- Carries the maker's name and the serial number on the back of a fly reel, where the angler sees it beside the drag knob.
- Datum: the reel's axis. The back has a flat ring between 42 and 60 mm radius; inside it the surface rises into a dome, outside it rounds off.
- Two M2.5 threads are provided in that ring, on 56 mm radius and 34° apart, for button-head screws with 4.7 mm heads.
- No load, but hands, sleeves and loose line brush over it.
- Salt spray, sun and rinsing.
- 400 a year, each with its own number.

The plate has to lie flat on a ring, so it is an arc that follows the reel's edge. Its centre line is the 56 mm radius of the screws, and at 6.5 mm wide it covers 52.75 to 59.25 mm, clear of both the dome and the rounded edge.

The ends are half-rounds about the screw holes, so there is no corner for line to catch on. The holes are 2.9 mm, with 1.8 mm of metal round them, and the 4.7 mm heads stay inside the outline.

It is laser cut from 0.8 mm 5052-H32 aluminium, tumbled, laser engraved and clear anodised. The sheet carries no load, 5052 stands up well to salt, and the same metal family as the frame avoids a corroding pair.

A blank plate would lack the maker's name and the serial number that it is there to carry. Both are laser engraved, 0.1 mm deep, after tumbling and before anodising, so that the coat covers the cuts. The screw heads leave 28 mm between them along the centre line, room for 15 characters, and the width takes two lines of 2 mm characters, about 0.8 mm apart and as far from the edges. The brief doesn't give the name, so the program cuts MAKER in its place, and 0001 for the number. The laser's file needs the real name before the first plate is engraved, and counts the number up from plate to plate.

CAD program (CadQuery, mm):

```python
"""Name plate."""

from math import cos, radians, sin
import cadquery as cq

NAME_R, NAME_W, NAME_T, NAME_HOLES = 56, 6.5, 0.8, (-17, 17)
CLEAR = {2.5: 2.9, 3: 3.4}

# Engraving: the name stands in for the maker's, and each plate has its own number
MAKER, SERIAL = "MAKER", "0001"
MAKER_R, SERIAL_R = 57.4, 54.6
CHAR_H, CHAR_W, STROKE_W, MARK_DEPTH = 2, 1.2, 0.25, 0.1
CHAR_STEP = 1.8  # degrees
# Strokes between the points of a 3 x 3 grid, numbered from 1 at bottom left to 9 at top right;
# another name may need more letters
STROKES = {
    "A": "1793 46", "E": "9713 45", "K": "17 943", "M": "17593", "R": "17964 53",
    "0": "13971", "1": "82", "2": "796413", "3": "7931 46", "4": "746 93",
    "5": "974631", "6": "971364", "7": "793", "8": "13971 46", "9": "647931",
}


def polar(radius, angle):
    return radius * cos(radians(angle)), radius * sin(radians(angle))


NAME_SCREWS = [polar(NAME_R, angle) for angle in NAME_HOLES]


def name_plate_sketch():
    start, end = NAME_HOLES
    inner, outer = NAME_R - NAME_W / 2, NAME_R + NAME_W / 2
    (x0, y0), (x1, y1) = NAME_SCREWS
    # outermost points of the round ends
    dx0, dy0 = polar(NAME_W / 2, start - 90)
    dx1, dy1 = polar(NAME_W / 2, end + 90)
    middle = (start + end) / 2
    return (
        cq.Workplane("XY")
        .moveTo(*polar(outer, start))
        .threePointArc(polar(outer, middle), polar(outer, end))
        .threePointArc((x1 + dx1, y1 + dy1), polar(inner, end))
        .threePointArc(polar(inner, middle), polar(inner, start))
        .threePointArc((x0 + dx0, y0 + dy0), polar(outer, start))
        .close()
        .pushPoints(NAME_SCREWS)
        .circle(CLEAR[2.5] / 2)
    )


def char_point(key, radius, angle):
    """A point of a character's grid, on the face of the plate."""
    column, row = (int(key) - 1) % 3 - 1, (int(key) - 1) // 3 - 1
    x, y = polar(radius + row * (CHAR_H - STROKE_W) / 2, angle)
    dx, dy = polar(column * (CHAR_W - STROKE_W) / 2, angle - 90)
    return cq.Vector(x + dx, y + dy, NAME_T)


def engrave(plate, text, radius):
    """Cut a line of text round the reel's axis, with the characters' tops outward."""
    for k, char in enumerate(text):
        angle = sum(NAME_HOLES) / 2 + ((len(text) - 1) / 2 - k) * CHAR_STEP
        for path in STROKES[char].split():
            points = [char_point(key, radius, angle) for key in path]
            for start, end in zip(points, points[1:]):
                along = end - start
                face = cq.Plane((start + end) * 0.5, along, cq.Vector(0, 0, 1))
                stroke = cq.Workplane(face).rect(along.Length + STROKE_W, STROKE_W).extrude(-MARK_DEPTH)
                plate = plate.cut(stroke)
    return plate


plate = name_plate_sketch().extrude(NAME_T)
# engraved after tumbling and before anodising
plate = engrave(plate, MAKER, MAKER_R)
plate = engrave(plate, SERIAL, SERIAL_R)

result = plate
```
